- Job: one of two folding blades on a clockwise rotor of a spraying drone. Datum: the blade's pivot axis, parallel to the rotor's; x toward the tip.
- Pivot: 36 mm from the rotor axis, on a fixed 12 mm steel sleeve.
- Hub and top plate are 12.8 mm apart. Two washers, 24 mm across and 0.5 mm thick, and a 0.8 mm spring share that gap with the blade.
- Hub screw heads come within 25 mm of the pivot.
- Lift: 48 N a blade at 3,040 rpm, 95 N at 4,300. Shaft torque at the lower speed, 4 N m for both blades.
- Greatest speed: 4,500 rpm.
- Propeller at most 950 mm across.
- Pesticide mist, dust, grass strikes; replaced in the field.
- 12,000 a year.

Blades get broken, so they must be cheap and alike. Moulded PA6 with 30% glass gives both, where carbon would be laid up one by one.

The blade reaches 404 mm from its pivot, for an 880 mm propeller. Pitch falls from 19.5° near the root to 4.5° at the tip, because the tip moves faster. The chord is widest, 77 mm (73 mm seen from above), at 110 mm from the pivot. Edges are 1 mm blunt, so they fill in the mould and don't cut hands.

At an estimated 93 g, with its centre 0.19 m from the rotor axis, the blade pulls 0.093 x 0.19 x 471² = 3.9 kN at 4,500 rpm. The eye is 36 mm across and 11 mm thick, which fills the gap between the washers. Ring grooves in both faces keep its thick section from sinking as it cools. They leave 220 mm² across the eye, so the pull gives 18 MPa. The 12.2 mm hole turns freely on the sleeve.

The anticlockwise rotors' blades are mirror images that fit the same sleeve, and this blade also goes on upside down. Without a mark nothing on it would warn of either, and a rotor with a wrong blade loses lift and can tip the drone at take-off. So the upper face says "CW" near the root, in letters 6 mm high and raised 0.3 mm. Once the blade is fitted, they must show from above and match those on the blade that came off, for two new blades of the wrong hand would match each other. The anticlockwise blade's designer is asked for "CCW" in the same place and size.

CAD program (CadQuery, mm):

```python
"""Blade CW."""

import math
import cadquery as cq

DRAFT = 1  # degrees, on cast and moulded walls
EYE_R = 18
EYE_T = 11
EYE_GROOVE, EYE_WEB = (11.5, 14.5), 4  # cores the eye out
EYE_HOLE = 12.2
BLADE_ROWS = ((6, 16, -16, 0, 6.2), (20, 17.5, -18.5, 3, 6.1), (35, 19, -23, 11, 5.8), (55, 21, -30, 18, 5.3), (80, 26, -41, 19.5, 4.7),
              (110, 28, -45, 17.5, 4.4), (145, 27, -43, 14.5, 4.3), (185, 25, -38, 11.5, 4.1), (230, 22, -33, 9.2, 3.8),
              (275, 19.5, -28, 7.4, 3.4), (320, 17, -23, 6, 3), (360, 14.5, -18.5, 5, 2.6), (388, 12, -15, 4.5, 2.3), (404, 8, -11, 4.5, 2))
BLADE_EDGE = 1  # blunt edges
MARK_RISE = 0.3  # of the letters that show the blade's hand and its upper face


def tan(degrees):
    return math.tan(math.radians(degrees))


def turned(profile):
    """Revolves a list of (radius, z) about Z."""
    return cq.Workplane("XZ").polyline(profile).close().revolve(360, (0, 0), (0, 1))


BLADE_KNOTS = [0, 1, 2.2, 3.6, 5.2, 7, 8.8]


def mean_line(row):
    """Points from the leading to the trailing edge, with the half thickness there."""
    x, lead, trail, pitch, thick = row
    chord, flat = lead - trail, max(0, 1 - x / 35)
    shape = ((0, 0), (0.05, 0.5), (0.15, 0.86), (0.3, 1), (0.5, 0.88), (0.75, 0.5), (1, 0))
    points = []
    for f, share in shape:
        y = lead - f * chord
        share = share * (1 - flat) + flat * (4 * f * (1 - f)) ** 0.45
        points.append((y, y * tan(pitch) + (1 - flat) * 0.12 * chord * f * (1 - f), BLADE_EDGE / 2 + share * (thick - BLADE_EDGE) / 2))
    return points


hand = -1

sections = []
for row in BLADE_ROWS:
    upper, lower = ([cq.Vector(row[0], hand * y, z + side * half) for y, z, half in mean_line(row)] for side in (1, -1))
    sections.append(cq.Wire.assembleEdges([
        cq.Edge.makeSpline(upper, parameters=BLADE_KNOTS), cq.Edge.makeLine(upper[-1], lower[-1]),
        cq.Edge.makeSpline(lower, parameters=BLADE_KNOTS), cq.Edge.makeLine(lower[0], upper[0])]))
blade = cq.Workplane(obj=cq.Solid.makeLoft(sections))

# "CW", 6 mm high, read from above
letter_c = (
    cq.Workplane("XY", origin=(25, 0, 0))
    .circle(3).circle(2).extrude(EYE_T)
    .cut(cq.Workplane("XY", origin=(25, 0, 0)).box(3.5, 2.8, EYE_T, centered=(False, True, False)))
)
letter_w = (
    cq.Workplane("XY", origin=(33, 0, 0))
    .polyline([(-4, 3), (-2.25, -3), (-1.25, -3), (0, 1.3), (1.25, -3), (2.25, -3), (4, 3),
               (3, 3), (1.75, -1.3), (0.5, 3), (-0.5, 3), (-1.75, -1.3), (-3, 3)])
    .close().extrude(EYE_T)
)

top = EYE_T / 2
narrow = EYE_R - top * tan(2 * DRAFT)
part = blade.union(turned([(0, -top), (narrow, -top), (EYE_R, 0), (narrow, top), (0, top)]))
inner, outer = EYE_GROOVE
for side in (1, -1):
    web = side * EYE_WEB / 2
    part = part.cut(turned([(inner, side * top), (outer, side * top), (outer - 0.2, web), (inner + 0.2, web)]))
part = part.cut(cq.Workplane("XY").circle(EYE_HOLE / 2).extrude(EYE_T, both=True))

# their tops follow the blade's upper face
raised = part.translate((0, 0, MARK_RISE))
part = part.union(letter_c.intersect(raised)).union(letter_w.intersect(raised))

result = part
```
